- One of two pivots on which the finger frame of a powered hand brace swings through 70°, beside the wearer's knuckles.
- Along the axis, from the frame's skin-side face at 0: a nylon lug from 0 to 5 mm, with a 6 mm bore and a recess 9.6 mm wide and 1 mm deep toward the skin; a 1.6 mm washer; then a fixed nylon arm from 6.9 to 11.9 mm, with a 6 mm bore. Both bores are chamfered by 0.3 mm at each mouth.
- The post stays fast in the lug and turns in the arm. The arm must not slip off outward.
- Nothing may stand out toward the skin. Access for assembly is from both sides.
- Load: about 70 N across the axis, when the motor stalls against the frame's end stops.
- Sweat, no lubrication.
- 60 a year.

A steel journal in a nylon bore runs dry, and stainless 316L stands sweat. Stainless 303 turns more easily, but its sulphur lets sweat pit it and draw out nickel, and the post's head lies next to the skin. At 60 a year the post is turned from bar.

The three diameters follow the stack. A flat head, 9 mm across and 1 mm thick, sits in the recess and ends flush with the lug. Next comes a knurled seat of 6.06 mm, which presses into the 6 mm bore so that the post turns with the frame. Beyond the lug the journal is 5.9 mm, free in the arm by 0.1 mm. Its pressure is 70 / (5.9 × 4.4) = 2.7 MPa, low for nylon.

The post is 12.2 mm long and so ends 0.3 mm outside the arm. An M4 thread through it takes a button screw from outside. The screw's head seats on the post's end, keeps the arm on and can't clamp it. The head turns with the post and can rub on the fixed arm, so the screw goes in with thread-locker.

Small chamfers on the seat and the outer end lead the post into both bores.

The model, in CadQuery:

```python
"""Hinge post."""

import cadquery as cq

KNUCKLE_ROOM = 80
LUG_T = 5
ARM_T = 5
HINGE_WASHER_T, PIVOT_PLAY = 1.6, 0.3
POST_Y = KNUCKLE_ROOM / 2
FRAME_HALF = POST_Y + LUG_T
ARM_Y = FRAME_HALF + HINGE_WASHER_T + PIVOT_PLAY
LEAD_IN = 0.3
POST_TIGHT_D = 6.06
POST_FREE_D = 5.9
POST_HEAD_D = 9
POST_HEAD_T = 1
POST_L = ARM_Y + ARM_T + PIVOT_PLAY - POST_Y
POST_THREAD = 4
POST_OUTLINE = [  # radius, z: flat head, knurled press seat for the lug, journal for the arm
    (POST_HEAD_D / 2 - LEAD_IN, 0), (POST_HEAD_D / 2, LEAD_IN), (POST_HEAD_D / 2, POST_HEAD_T),
    (POST_TIGHT_D / 2, POST_HEAD_T), (POST_TIGHT_D / 2, LUG_T - LEAD_IN), (POST_FREE_D / 2, LUG_T),
    (POST_FREE_D / 2, POST_L - LEAD_IN), (POST_FREE_D / 2 - LEAD_IN, POST_L),
]

post = (
    cq.Workplane("XZ")
    .polyline([(POST_THREAD / 2, 0), *POST_OUTLINE, (POST_THREAD / 2, POST_L)])
    .close()
    .revolve(360, (0, 0, 0), (0, 1, 0))
)

result = post
```
